Four shafts in each toy quadcopter, 1.2 million a year, carry a gear at the bottom and a propeller hub at the top, and turn at up to 7,300 rpm with 4.7 mN·m, or 21 mN·m if the propeller is blocked. With the upper bush's lower end as datum, the two bushes have 1.5 mm bores and run from 0 to 2 mm up and from 5.8 to 3.8 mm down; the gear's hub fills 9.6 to 5.8 mm down and bears on the lower bush, and the plastic propeller hub starts 2.1 mm up and may be filled to 8.5 mm. The propeller pulls upward with 0.55 N, gear and hub must not slip, and the shaft goes in from below.

Over a million small pins a year point to heading from wire, which wastes almost no metal. I use 1.5 mm stainless wire, which won't rust in the bushes.

The diameters step down toward the top, so the shaft passes up through everything from below. The gear's seat keeps the full 1.5 mm. The journal is ground to 1.46 mm and runs with 0.04 mm of play. The tip, extruded to 1.36 mm, takes the propeller hub and ends 8.4 mm up.

A head of 2.3 mm, 0.5 mm thick, sits under the gear. The propeller's pull passes from the shaft through it into the gear's hub and the lower bush, so the gear's press fit doesn't carry it. The propeller hub's press fit does. Both seats are knurled against slipping.

The thin tip is strong enough: a blocked propeller twists it with 16 × 21 / (π × 1.36³) = 43 MPa.

The part in CadQuery (millimetres):

```python
"""Rotor shaft."""

import cadquery as cq

WIRE_D, SHAFT_D, SHAFT_TIP_D, SHAFT_Z, SHAFT_HEAD = 1.5, 1.46, 1.36, (-9.6, 2.3, 8.4), (2.3, 0.5)
JOURNAL_Z = -6                        # where the ground part of the shaft begins


def make_rotor_shaft():
    """z = 0 is the upper bush's lower end, and z points up to the propeller. The knurls under the gear and under the hub are drawn as plain rounds."""
    (low, step, top), (head_d, head_h) = SHAFT_Z, SHAFT_HEAD
    return (
        cq.Workplane("XZ")
        .polyline([(0, low - head_h), (head_d / 2, low - head_h), (head_d / 2, low), (WIRE_D / 2, low), (WIRE_D / 2, JOURNAL_Z), (SHAFT_D / 2, JOURNAL_Z),
                   (SHAFT_D / 2, step - 0.15), (SHAFT_TIP_D / 2, step), (SHAFT_TIP_D / 2, top - 0.3), (SHAFT_TIP_D / 2 - 0.15, top), (0, top)])
        .close()
        .revolve(360, (0, 0, 0), (0, 1, 0))
    )


result = make_rotor_shaft()
```
